We hang a small underwater motor below the hull in a streamlined pod, split lengthwise at x = 0. Design the port half. Both thrusters use it: 40,000 a year.

Datum: motor axis at the pod's aft face; y forward, z up.

- Stator: 27 mm across, from y = 10 to 40. Its lead outlet, 9.7 mm across, rises at y = 25; the 3.2 mm lead must leave forward at the top.
- End cap: 27.8 mm spigot from y = 0 to 13, held by a radial 2.9 mm screw at y = 6.
- Hull: bosses along x at (y, z) = (14, 23), (36, 23), (14, 52) end 7.5 mm from the split. In one thruster they meet this half; in the other it takes the 2.9 mm screws' heads. The hull's floor is at z = 60.
- Opposite half: at y = 48 on the axis, a 5.4 mm spigot, 1.5 mm long, with a pilot for a 2.9 mm screw.

A ladder may knock the pod from ahead with 160 N. Chlorinated or salt water, always submerged.

Constant soaking and knocks call for glass-filled polypropylene, which takes up hardly any water. The half is injection moulded with 2 mm walls, open at the split, so that the mould can pull straight. Inside the strut the three sleeves therefore narrow toward the split by 1° a side; widening that way, they would leave an undercut of about 0.08 mm. Ribs without draft would drag on the core, so they narrow toward the split by 0.5° a side, from 1.4 mm at the nacelle's flank to 1.1 mm. Thickened outward from 1.4 mm instead, the third would press about 0.06 mm into the stator's end.

The nacelle is 32 mm across and 57 mm long, with an elliptical nose. The strut is an ellipse, 14 x 40 mm, that ends 0.3 mm under the hull's floor.

Two ribs bored 26.92 mm pinch the stator, and a third, bored 21 mm, stops it forward. The hollow strut, 10 mm wide, keys the lead outlet, so the motor can't turn. A groove at the top lets the lead out forward.

Three sleeves, 6.8 mm across, reach out to 7.5 mm. They serve as seat or as screw-head face, so one mould does for both thrusters. In a 160 N knock each lower screw takes about 160 x 52 / 29 / 2 = 143 N.

At the nose a 5.5 mm recess takes the spigot, and a well sinks the screw's head.

The model, in CadQuery:

```python
"""Pod left."""

import math
import cadquery as cq

THIN = 2.0  # the pod's wall
DRAFT = 1.0
RIB_DRAFT = 0.5
CLEAR = 3.2
BOSS_D = 6.4
LEAD_IN = 0.4
LEAD_GRIP = 2.9
BOX_FLOOR = 108
POD_AT, POD_D, POD_L, POD_NOSE = (70, -193, 48), 32, 57, 15
STRUT_Y, STRUT_CHORD, STRUT_T, POD_SEAT = 25, 40, 14, 7.5
POD_SCREWS, POD_LOCK_Y, POD_NOSE_SCREW = [(14, 23), (36, 23), (14, 52)], 6, (48, 4)
SLEEVE_ROOT = 4.7  # this x lies within the strut's wall all round each sleeve
STATOR_D = 27
STATOR_Y = 10
STATOR_L = 30


def peg(at, way, d, length, draft=0.0):
    """A round boss or core pin from its free end, growing by the draft."""
    at, way = cq.Vector(*at), cq.Vector(*way)
    if not draft:
        return cq.Workplane(obj=cq.Solid.makeCylinder(d / 2, length, at, way))
    root = d / 2 + length * math.tan(math.radians(draft))
    return cq.Workplane(obj=cq.Solid.makeCone(d / 2, root, length, at, way))


def block(x0, x1, y0, y1, z0, z1):
    return cq.Workplane("XY", origin=(x0, y0, z0)).box(x1 - x0, y1 - y0, z1 - z0, centered=False)


OUT = (1, 0, 0)
IN = (-1, 0, 0)
FWD = (0, 1, 0)
POD_TOP = BOX_FLOOR - POD_AT[2] - 0.3


def pod_body(wall):
    """Nacelle and strut, or with a wall the room in them, which is open aft and on top."""
    r, past = POD_D / 2 - wall, 1 if wall else 0
    nacelle = (
        cq.Workplane("XY")
        .moveTo(0, -past)
        .lineTo(r, -past)
        .lineTo(r, POD_L - POD_NOSE)
        .ellipseArc(r, POD_NOSE - wall, 0, 90)
        .close()
        .revolve(360, (0, 0, 0), (0, 1, 0))
    )
    strut = (
        cq.Workplane("XY", origin=(0, STRUT_Y, 0))
        .ellipse(STRUT_T / 2 - wall, STRUT_CHORD / 2 - 1.2 * wall)
        .extrude(POD_TOP + past)
    )
    return nacelle.union(strut)


# Two bulkheads clamp the stator, and a third stops it. The halves are spigoted and screwed together at the nose.
nose, seat = POD_NOSE_SCREW
within_wall = pod_body(THIN / 2)
pod = pod_body(0).cut(pod_body(THIN))

for y, bore in (
    (POD_SCREWS[0][0], STATOR_D - 0.08),
    (POD_SCREWS[1][0], STATOR_D - 0.08),
    (STATOR_Y + STATOR_L + 0.75, STATOR_D - 6),
):
    # thins toward the split, and so stays clear of the stator's end
    rib = (
        cq.Workplane("ZY", origin=(POD_D / 2, y, (POD_TOP - POD_D) / 2))
        .rect(POD_TOP + POD_D, 1.4)
        .extrude(POD_D / 2, taper=RIB_DRAFT)
    )
    pod = pod.union(rib.intersect(within_wall).cut(peg((0, 0, 0), FWD, bore, POD_L)))

# the sleeves narrow both ways from the strut's wall, as the mould opens
for x, way, length in ((POD_SEAT, IN, POD_SEAT - SLEEVE_ROOT), (0, OUT, SLEEVE_ROOT)):
    for y, z in POD_SCREWS:
        pod = pod.union(peg((x, y, z), way, BOSS_D + 0.4, length, DRAFT))

pod = pod.union(peg((POD_D / 2 + 0.6, POD_LOCK_Y, 0), IN, BOSS_D, 2))
pod = pod.union(peg((0, nose, 0), OUT, BOSS_D + 2.6, POD_D / 2, DRAFT).intersect(within_wall))

# For the screws, and the lead's way out under the hull's floor.
for y, z in POD_SCREWS:
    pod = pod.cut(peg((-1, y, z), OUT, CLEAR, POD_SEAT + 2))
pod = pod.cut(peg((POD_D / 2 - 4, POD_LOCK_Y, 0), OUT, CLEAR, 6))
pod = pod.cut(block(-1, LEAD_GRIP / 2 + 0.15, STRUT_Y, POD_L, POD_TOP - 5.5, POD_TOP + 1))

pod = pod.intersect(block(0, POD_D, -1, POD_L + 1, -POD_D, POD_TOP + 1))

# For the head of the screw through the nose.
pod = pod.cut(peg((seat, nose, 0), OUT, 5.9, POD_D / 2, DRAFT))
pod = pod.cut(peg((0, nose, 0), OUT, CLEAR, 6))

# the spigot's socket, with its lead-in
socket_r, socket_depth = 5.5 / 2, 1.7
socket = (
    cq.Workplane("XY", origin=(0, nose, 0))
    .polyline(
        [
            (0, 0),
            (0, socket_r + LEAD_IN),
            (LEAD_IN, socket_r),
            (socket_depth, socket_r),
            (socket_depth, 0),
        ]
    )
    .close()
    .revolve(360, (0, 0, 0), (1, 0, 0))
)
pod = pod.cut(socket)

result = pod.mirror("YZ")
```
